This double gear is the first reduction after a servo's motor. It turns freely on a fixed, hardened 1.0 mm pin. Heights are from its underside, which rests on a plastic pad.

- Input: a 9-tooth pinion, 0.2 module, +0.4 profile shift, at 5.0 mm centres, reaching from 0.15 below to 1.25 mm above. Ratio 41:9.
- Output: a 47-tooth wheel, 0.2 module, −0.5 shift, at 6.0 mm centres, face from 0.85 to 1.6 mm. Ratio 47:13.
- Above: another gear on the same pin stands on this one at 1.95 mm.

Pressure angle is 20°. It takes up to 11.6 mN·m at stall and runs at up to 3,140 rpm, greased, in both directions. Backlash should be about 0.05 mm a mesh. 30,000 a year; our finest hob is 0.3 module.

Both sets of teeth are too fine for the hob, and the pinion stands directly on the wheel, with no room for a cutter to run out. Metal injection moulding forms both in one piece. The steel is 42CrMo4, reamed and then hardened, since the bore is too small to grind.

The wheel has 41 teeth and is 0.5 mm thick. It carries only 11.6 / 4.1 = 2.8 N, and its top stays 0.35 mm below the next wheel. The backlash comes off its teeth.

The 13-tooth pinion carries 11.6 / 1.3 = 8.9 N. It runs from 0.5 to 1.85 mm, past both faces of its mate. A +0.5 shift puts its root at 1.12 mm radius, leaving 0.6 mm of steel round the 1.02 mm bore.

A plain hub 0.1 mm high tops it off at 1.95 mm, so the gear above runs on a smooth ring and not on tooth ends. Chamfered tooth ends help it drop into mesh.

CAD program (build123d, mm):

```python
"""First gear. The wheel of one stage and the pinion of the next in one piece, with a plain thrust hub on top."""

from math import acos, cos, pi, radians, sin, tan
from build123d import *

LEAD_IN = 0.3
DECK_Z = 13.8
PLAY = 0.1
STAGES = [(0.2, 9, 41, 0.4), (0.2, 13, 47, 0.5), (0.25, 12, 36, 0.5), (0.3, 10, 30, 0.35)]
IDLER = 1  # the second gear idles on the output shaft; the first and third run on the pin
PRESSURE_ANGLE, PINION_ADDENDUM, DEDENDUM = 20, 0.9, 1.25  # the pinions' tips are shortened to keep a land of 0.4 module
PINION_DEDENDUM = 1.4  # the pinions' round roots lie deeper, clear of the wheels' tips
BACKLASH = 0.05  # comes off the wheels
WHEEL_T = [0.5, 0.75, 1.2, 2.3]  # the first, second, third and output wheels
PAD_H, WHEEL_GAP = 0.15, 0.35  # the gap between overlapping wheels is more than any end play
WHEEL_Z = [DECK_Z + PAD_H + sum(WHEEL_T[:k]) + k * WHEEL_GAP for k in range(4)]
END_PLAY = 0.1
THRUST_HUB_H = 0.1
GEAR_TOP = [WHEEL_Z[2], WHEEL_Z[3] - END_PLAY, WHEEL_Z[3] + WHEEL_T[3] + 0.3]
GEAR_BORE = [1.02, 1.8, 1.02]
BORE_LEAD_IN = 0.2
RECESS_FROM, RECESS_TO, WEB_T = 2.1, 3.4, 0.7  # the two thick wheels are cored out from below
COLLAR_D = 3.2
COLLAR_NEST = 0.2
HANGING = (Align.CENTER, Align.CENTER, Align.MAX)


def level(z):
    return Plane.XY.offset(z)


def polar(radius, angle):
    return radius * cos(angle), radius * sin(angle)


def bore(d, mouth, end, lead_in=LEAD_IN):
    """A core pin from z = mouth to z = end, with a chamfer at the mouth."""
    way = 1 if end > mouth else -1
    with BuildPart() as pin:
        with BuildSketch(Plane.XZ):
            Polygon((0, mouth), (d / 2 + lead_in, mouth), *([(d / 2, mouth + way * lead_in)] if lead_in else []), (d / 2, end), (0, end), align=None)
        revolve(axis=Axis.Z)
    return pin.part


def end_chamfer(radius, z, way, size):
    """The ring that chamfers an outer edge, or the ends of teeth, on a face at z that looks up (way = 1) or down (way = -1)."""
    with BuildPart() as ring:
        with BuildSketch(Plane.XZ):
            Polygon((radius - 2 * size, z + way * size), (radius + size, z + way * size), (radius + size, z - 2 * way * size), align=None)
        revolve(axis=Axis.Z)
    return ring.part


def teeth(module, count, shift=0.0, pressure=PRESSURE_ANGLE, thinner=0.0, addendum=1.0, dedendum=DEDENDUM, round_root=True):
    """The outline of an involute gear with a tooth on +x. Its roots are one full round; a spline's are flat."""
    pitch_r, angle, step = module * count / 2, radians(pressure), 2 * pi / count
    base_r = pitch_r * cos(angle)
    tip_r, root_r = pitch_r + module * (addendum + shift), pitch_r - module * (dedendum - shift)
    at_base = (module * (pi / 2 + 2 * shift * tan(angle)) - thinner) / (2 * pitch_r) + tan(angle) - angle
    foot_r = root_r * tan(pi / 4 + (step / 2 - at_base) / 2) if round_root else root_r
    low = max(base_r, foot_r)
    flank = [(r, at_base - tan(acos(base_r / r)) + acos(base_r / r)) for r in (low, (low + tip_r) / 2, tip_r)]
    foot, crest = flank[0][1], flank[-1][1]
    with BuildSketch() as outline:
        with BuildLine():
            for middle in [k * step for k in range(count)]:
                for side in (-1, 1):
                    ThreePointArc(*[polar(r, middle + side * half) for r, half in flank])
                ThreePointArc(*[polar(tip_r, middle + a) for a in (-crest, 0, crest)])
                ThreePointArc(polar(low, middle + foot), polar(root_r, middle + step / 2), polar(low, middle + step - foot))
        make_face()
    return outline.sketch


def pinion_outline(stage):
    module, count, _, shift = STAGES[stage]
    return teeth(module, count, shift, addendum=PINION_ADDENDUM, dedendum=PINION_DEDENDUM)


def wheel_outline(stage):
    module, _, count, shift = STAGES[stage]
    return teeth(module, count, -shift, thinner=BACKLASH)


def recess(z, depth):
    """The ring that is cored out of a thick wheel's underside."""
    with BuildPart() as ring:
        with BuildSketch(Plane.XZ) as section:
            Polygon((RECESS_FROM, z), (RECESS_TO, z), (RECESS_TO - 0.1, z + depth), (RECESS_FROM + 0.1, z + depth), align=None)
            fillet(section.vertices().group_by(Axis.Y)[-1], 0.2)
        revolve(axis=Axis.Z)
    return ring.part


def geared_wheel(stage):
    """A stage's wheel on z = 0; the ends of its teeth are chamfered below, to drop into mesh."""
    module, _, count, shift = STAGES[stage]
    with BuildPart() as wheel:
        with BuildSketch():
            add(wheel_outline(stage))
        extrude(amount=WHEEL_T[stage])
        add(end_chamfer(module * (count / 2 + 1 - shift), 0, -1, module / 2), mode=Mode.SUBTRACT)
        if WHEEL_T[stage] > 1.5 * WEB_T:
            add(recess(0, min(WHEEL_T[stage] - WEB_T, WHEEL_T[stage] / 2)), mode=Mode.SUBTRACT)
    return wheel.part


stage = 0

module, count, _, shift = STAGES[stage + 1]
thick, height = WHEEL_T[stage], GEAR_TOP[stage] - WHEEL_Z[stage]
with BuildPart() as gear:
    add(geared_wheel(stage))
    with BuildPart():
        with BuildSketch(level(thick)):
            add(pinion_outline(stage + 1))
        extrude(amount=height - THRUST_HUB_H - thick)
        add(end_chamfer(module * (count / 2 + PINION_ADDENDUM + shift), height - THRUST_HUB_H, 1, module / 2), mode=Mode.SUBTRACT)
    with Locations((0, 0, height)):
        Cylinder(module * (count / 2 - PINION_DEDENDUM + shift) - 0.01, THRUST_HUB_H, align=HANGING)
    # The second gear nests on the bush's collar, which centres it until the output shaft comes down through it
    if stage == IDLER:
        add(bore(COLLAR_D + 2 * PLAY, 0, COLLAR_NEST, PLAY), mode=Mode.SUBTRACT)
    add(bore(GEAR_BORE[stage], *((height, 0) if stage == IDLER else (0, height)), BORE_LEAD_IN), mode=Mode.SUBTRACT)

result = gear.part
```
